Two ears on a robot's arm hold the eye of a balancer rod, and this pin joins them. From the middle of the joint, the ears reach from 24 to 52 mm on each side and are bored 50 mm; between them sits a spherical plain bearing with a 40 mm bore, 28 mm wide, whose inner ring must be clamped without squeezing the ears. From the opposite side comes a sleeve that fills that ear, meets the ring at -14 mm, and has a 40.04 mm bore down to -42 mm with an M12 thread beyond. The rod pulls up to 28.5 kN and swings with every lift. The joint is assembled from outside, in coolant spray, on 800 robots a year.

Each ear takes 14.25 kN. With the ear's centre at 38 mm and half the bearing's load at 7 mm, the bending moment is 14.25 × 31 = 440 N m. A 40 mm pin with a 13.5 mm hole then sees about 71 MPa, low for quenched and tempered 42CrMo4. It is turned from bar.

The 39.96 mm end passes through the bearing into the sleeve and stops at -40 mm, 2 mm short of its floor. A shoulder at +14 mm presses on the ring, and the 49.94 mm part fills the ear.

The 68 mm head starts at 52.2 mm, 0.2 mm clear of the ear, so an M12 screw through the pin clamps only the ring. The head is painted.

The part in build123d (millimetres):

```python
"""Eye pin."""

import math
from collections import namedtuple
from build123d import *

STOCK = 3  # on the machined faces of castings
PLAY = 0.06  # of spigots in their bores, for each 150 of diameter
PITCH = {3: 0.5, 4: 0.7, 5: 0.8, 6: 1, 8: 1.25, 10: 1.5, 12: 1.75, 16: 2, 20: 2.5, 24: 3}
CORE_HOLE = {3: 2.5, 4: 3.3, 5: 4.2, 6: 5, 8: 6.8, 10: 8.5, 12: 10.2, 16: 14, 20: 17.5, 24: 21}
CLEARANCE = {3: 3.4, 4: 4.5, 5: 5.5, 6: 6.6, 8: 9, 10: 11, 12: 13.5, 16: 17.5, 20: 21}
X, Y, Z = Vector(1, 0, 0), Vector(0, 1, 0), Vector(0, 0, 1)


def polar(r, angle, at=(0, 0)):
    return at[0] + r * math.cos(math.radians(angle)), at[1] + r * math.sin(math.radians(angle))


def heading(a, b):
    return math.degrees(math.atan2(b[1] - a[1], b[0] - a[0]))


def point(axis, level, spot=(0, 0)):
    """A spot on the plane across an axis: (y, z) across X, (x, z) across Y, (x, y) across Z."""
    a, b = spot
    return Vector(level, a, b) if axis.X else Vector(a, level, b) if axis.Y else Vector(a, b, level)


def facing(out, level, spot=(0, 0), x_dir=None):
    return Location(Plane(point(out, level, spot), x_dir=x_dir or (Y if out.X else X), z_dir=out))


def cornered(corners):
    """The circles (a, b, radius) that round a polygon's corners; a hollow corner has a negative radius."""
    circles = []
    for before, here, after in zip(corners[-1:] + corners[:-1], corners, corners[1:] + corners[:1]):
        way = heading(before, here)
        turn = (heading(here, after) - way + 180) % 360 - 180
        r = math.copysign(here[2], turn) if len(here) > 2 else 0
        circles.append((*polar(r / math.cos(math.radians(turn / 2)), way + turn / 2 + 90, here), r))
    return circles


def belt(circles, inset=0):
    """The face inside lines and arcs laid anticlockwise round circles."""
    circles = [(a, b, r - inset) for a, b, r in circles]
    if len(circles) == 1:
        return Face(Wire.make_circle(circles[0][2], Plane((*circles[0][:2], 0))))
    pairs = list(zip(circles, circles[1:] + circles[:1]))
    normals = [heading(c, d) - math.degrees(math.acos((c[2] - d[2]) / math.dist(c[:2], d[:2]))) for c, d in pairs]
    edges = []
    for (c, d), came, goes in zip(pairs, normals[-1:] + normals[:-1], normals):
        if c[2]:
            sweep = (goes - came) % 360 - (360 if c[2] < 0 else 0)
            edges.append(Edge.make_three_point_arc(*(polar(c[2], came + sweep * t, c) for t in (0, 0.5, 1))))
        edges.append(Edge.make_line(polar(c[2], goes, c), polar(d[2], goes, d)))
    return Face(Wire(edges))


def slab(circles, axis, a, b, draft=0, edge=0, inset=0):
    """An outline drawn along an axis from a to b, narrowing by the draft, with its edge at b rounded."""
    with BuildPart() as p:
        extrude(belt(circles, inset), amount=abs(b - a), taper=draft)
        if edge:
            fillet(p.faces().sort_by(Axis.Z)[-1].edges(), edge)
    plane = Plane.YZ if axis.X else Plane.XZ if axis.Y else Plane.XY
    solid = p.part if (b > a) != bool(axis.Y) else p.part.mirror(Plane.XY)
    return Location(point(axis, a)) * plane.location * solid


def spun(profile, axis=Z, at=(0, 0)):
    """A profile of (radius, height) or (radius, height, corner radius), revolved."""
    with BuildPart() as p:
        revolve(Plane.XZ * belt(cornered(profile)), Axis.Z)
    return facing(axis, 0, at) * p.part


def rod(d, axis, a, b, at=(0, 0)):
    return Solid.make_cylinder(d / 2, abs(b - a), Plane(point(axis, min(a, b), at), z_dir=axis))


Holes = namedtuple("Holes", "kind d depth out level spots pitch", defaults=(0,))
Seat = namedtuple("Seat", "d out level height open island spots lead", defaults=(0, 0, [(0, 0)], 0))  # a round face or bore; open: the hole that is there already
Groove = namedtuple("Groove", "d out level height spots", defaults=([(0, 0)],))  # for a circlip in a bore
Flat = namedtuple("Flat", "circles out level height width")  # a face of any outline, cut so wide from its rim


def clear(size, depth, out, level, spots):
    return Holes("drill", CLEARANCE[size], depth + 1, out, level, spots)


def pilot(holes):
    """Diameter and depth of the drill that goes first."""
    if holes.kind == "tap":
        return CORE_HOLE[holes.d] if holes.pitch == PITCH[holes.d] else holes.d - holes.pitch, holes.depth + 3 * holes.pitch
    if holes.kind == "ream":
        return round(holes.d) - (0.2 if holes.d <= 13 else 0.5), holes.depth
    return holes.d, holes.depth


def cutter(feature):
    if isinstance(feature, Groove):
        return rod(feature.d, Z, 0, feature.height)
    if isinstance(feature, Seat):
        r, inner, top, flare = feature.d / 2, feature.island / 2, feature.height, feature.lead + 1
        mouth = [(r, top), (inner - flare, top), (inner, top - flare)] if inner else [(r, top - flare), (r + flare, top), (0, top)]
        return spun([(inner, 0), (r, 0), *(mouth if feature.lead else [(r, top), (inner, top)])])
    d, depth = pilot(feature)
    steps = dict.fromkeys([(feature.d / 2, -feature.depth), (d / 2, -feature.depth), (d / 2, -depth)])
    return spun([(0, STOCK), (feature.d / 2, STOCK), *steps, (0, -depth - 0.3 * d)])


def machine(*features):
    """Cuts seats, faces and holes from the part that is being built."""
    faces = [slab(f.circles, f.out, f.level, f.level + f.height * sum(f.out)) for f in features if isinstance(f, Flat)]
    seats, holes = ([at * tool for f in features if isinstance(f, kind) for tool in [cutter(f)] for at in places(f)] for kind in ((Seat, Groove), Holes))
    for tools in (faces + seats, holes):
        if tools:
            add(tools, mode=Mode.SUBTRACT)


def places(feature, lift=0):
    return [facing(feature.out, feature.level + lift * sum(feature.out), spot) for spot in feature.spots]


def stepped(start, outside, inside=(), edge=0.5):
    """Outer and inner contour of a turned piece from steps (diameter, up to), with a lead-in chamfer on every edge."""
    contours = []
    for steps, way in ((outside, 1), (inside, -1)):
        points, low = [], start
        for k, (d, high) in enumerate(steps):
            r = d / 2
            opens = d > 0 and (k == 0 or way * (d - steps[k - 1][0]) > 2 * edge)
            closes = d > 0 and (k == len(steps) - 1 or way * (d - steps[k + 1][0]) > 2 * edge)
            points += [(r - way * edge, low), (r, low + edge)] if opens else [(r, low)]
            points += [(r, high - edge), (r - way * edge, high)] if closes else [(r, high)]
            low = high
        contours.append(points or [(0, start), (0, outside[-1][1])])
    return contours


def turned(contours):
    return spun(contours[0] + contours[1][::-1])


Spherical = namedtuple("Spherical", "bore d width ball ball_width")  # ISO 12240-1, with its middle on z = 0


def make_turned(contours, *features):
    with BuildPart() as p:
        add(turned(contours))
        machine(*features)
    return p.part


EAR_OUT = 52
EYE_BEARING = Spherical(40, 62, 22, 53, 28)  # GE40
EYE_PIN = stepped(-40, [(EYE_BEARING.bore - 0.04, EYE_BEARING.ball_width / 2), (50 - PLAY, EAR_OUT + 0.2), (68, EAR_OUT + 8)])
EYE_PIN_SCREW = clear(12, 100, Z, EAR_OUT + 8, [(0, 0)])

result = make_turned(EYE_PIN, EYE_PIN_SCREW)
```
